- Guides two dross trays under a cutting bed, one drawn out to the front and one to the rear. One runner stands on each side.
- Each tray is 1,380 mm wide, 1,540 mm long and 50 mm high, and weighs up to 60 kg with dross. Closed, the trays stand end to end with a 4 mm stop between them.
- The runner stands on, and is welded to, three level steel cross members, 60 mm wide, at 1,200 mm centres; the middle one is under the stop.
- The frame's legs stand 20 mm outside the trays' flanks.
- A tray drawn out by three quarters must stay level by itself. Its centre is then 385 mm beyond the runner's end and its tail 385 mm inside.
- Hot slag and grit fall here.
- Yearly need: 40.

A drawn tray needs support below and a hold-down above, and a channel lying open toward the tray gives both in one piece. Standard S235 channel, 60 x 30 x 3 mm, is sawn to 3,084 mm: two trays and the stop.

Inside it is 54 mm high, so the 50 mm tray has 4 mm of play for grit. At three quarters out, this play lets the tail rise 4 mm in 385 mm, so the tray isn't quite level: it tilts by 0.6° and its front hangs 12 mm low. Over its whole length it falls 16 mm, and its 50 mm walls still hold the dross. With 1.5 mm between tray and web, the tray lies over 25.5 mm of flange, and the 3 mm web still fits well inside the 20 mm before the legs.

At three quarters out, the tray's tail pushes up with its own weight, so the two runner ends carry twice that: 589 N each. The end overhangs the last cross member by 312 mm, which gives 184 N m on 6,190 mm³, or 30 MPa.

The model, in OpenSCAD:

```openscad
// Tray runner. Both dross trays slide on its lower flange, and its upper flange keeps a drawn tray from tipping.
// Drawn lying on its web: x runs along it from its middle, y is up, and z points from the web's outer face toward the trays

$fn = 96;

dross_tray = [1380, 1540, 50];
runner = [60, 30, 3];
tray_stop = [200, 40, 4];
eps = 0.01;

height = runner[0];
flange = runner[1];
t = runner[2];
end = dross_tray[1] + tray_stop[2] / 2;

module block(x0, x1, y0, y1, z0, z1) {
    translate([x0, y0, z0])
        cube([x1 - x0, y1 - y0, z1 - z0]);
}

difference() {
    block(-end, end, -height / 2, height / 2, 0, flange);
    block(-end - eps, end + eps, t - height / 2, height / 2 - t, t, flange + eps);
}
```
